Twin wheels steer the tail of a walk-behind lifting machine. Design the fixed axle that they turn on.

From the axle's middle:
- A vertical steel leg plate, 25 mm thick, holds the axle at its centre and can be drilled to suit.
- The wheel centres lie at 103 mm on each side. Each hub is 80 mm wide, with a 6205 bearing (25 × 52 × 15) at both ends and a spacer between the inner rings.
- Outside each hub come a 7 mm washer and an M16 lock nut, 19.6 mm high. They must clamp the inner rings.
- Load: 7 kN upward. On a bump, one wheel may take all of it.
- Wet grass and mud; wheels are changed with hand tools.
- Yearly need: 60.

The bump case governs, with 7 kN on one wheel 103 mm out. I turn a stepped bar of S355 and weld it into the leg.

The middle is 32 mm in diameter. At the leg's face the bending is 7 × 90.5 = 634 N m, or 197 MPa. At 63 mm from the middle it steps down to 24.96 mm for the bearings, and this shoulder stops the inner ring. There the stress is 7 × 40 = 280 N m over 1,527 mm³, or 183 MPa. Both stay below the yield of 345 for a bar this thick.

The seats end at 140 mm, 3 mm short of the hub's outer end, so the washer presses on the bearing ring and not on the axle. M16 threads run on to 173 mm, past the nut, with a relief 13 mm in diameter behind each. A 1 mm chamfer leads the bearings on. Zinc plating follows welding. A layer of 5 to 12 µm adds 0.01 to 0.024 mm to each diameter. Seats turned to 25 mm would come out 0.01 to 0.034 mm larger than the bearings' bore of 24.99 to 25 mm, and the wheels couldn't be changed with hand tools. So I turn the seats to 24.95 to 24.965 mm; plated, they measure 24.96 to 24.989 mm, and the bearings slide on.

The part in FreeCAD (millimetres):

```python
"""Rear axle."""

import math
import FreeCAD as App
import Part
from FreeCAD import Vector

PITCH = {3: 0.5, 4: 0.7, 5: 0.8, 6: 1, 8: 1.25, 10: 1.5, 12: 1.75, 16: 2, 20: 2.5, 24: 3, 35: 1.5}
RELIEF = {16: (13, 5), 20: (16.4, 6), 35: (32.7, 4)}  # DIN 76: diameter, width
REAR_X = 103
REAR_HUB_HALF, WHEEL_BEARING = 40, (25, 52, 15)  # 6205
REAR_AXLE_D = 32
REAR_AXLE_HALF = 173
Z = Vector(0, 0, 1)
SIDES = (1, -1)
REAR_SEAT_END = REAR_X + REAR_HUB_HALF - 3
REAR_SEAT_D = WHEEL_BEARING[0] - 0.04  # room for the zinc: turned to 24.95 to 24.965, before plating


def step(diameter, low, high):
    """A turned step on the z axis."""
    return Part.makeCylinder(diameter / 2, high - low, Vector(0, 0, low), Z)


def stud(size, shoulder, tip):
    """An outside thread on the z axis, with its relief and its chamfer."""
    (core, width), way, edge = RELIEF[size], math.copysign(1, tip - shoulder), round(0.7 * PITCH[size], 1)
    start = shoulder + way * width
    axis = Vector(0, 0, way)
    relief = Part.makeCylinder(core / 2, width, Vector(0, 0, shoulder), axis)
    thread = Part.makeCylinder(size / 2, abs(tip - start) - edge, Vector(0, 0, start), axis)
    end = Part.makeCone(size / 2, size / 2 - edge, edge, Vector(0, 0, tip - way * edge), axis)
    return relief.multiFuse([thread, end])


def rims(part, *circles):
    """The part's circles (diameter, z) on the z axis."""
    edges = [e for e in part.Edges if isinstance(e.Curve, Part.Circle)]
    return [e for e in edges
            if any(abs(2 * e.Curve.Radius - d) < 0.01 and (e.Curve.Center - Vector(0, 0, z)).Length < 0.01
                   for d, z in circles)]


shoulder = REAR_X - REAR_HUB_HALF
axle = step(REAR_AXLE_D, -shoulder, shoulder)
axle = axle.fuse(step(REAR_SEAT_D, -REAR_SEAT_END, REAR_SEAT_END))
for s in SIDES:
    axle = axle.fuse(stud(16, s * REAR_SEAT_END, s * REAR_AXLE_HALF))
axle = axle.removeSplitter()
axle = axle.makeChamfer(1, rims(axle, *[(REAR_SEAT_D, s * REAR_SEAT_END) for s in SIDES]))

result = axle
Part.show(result)
```
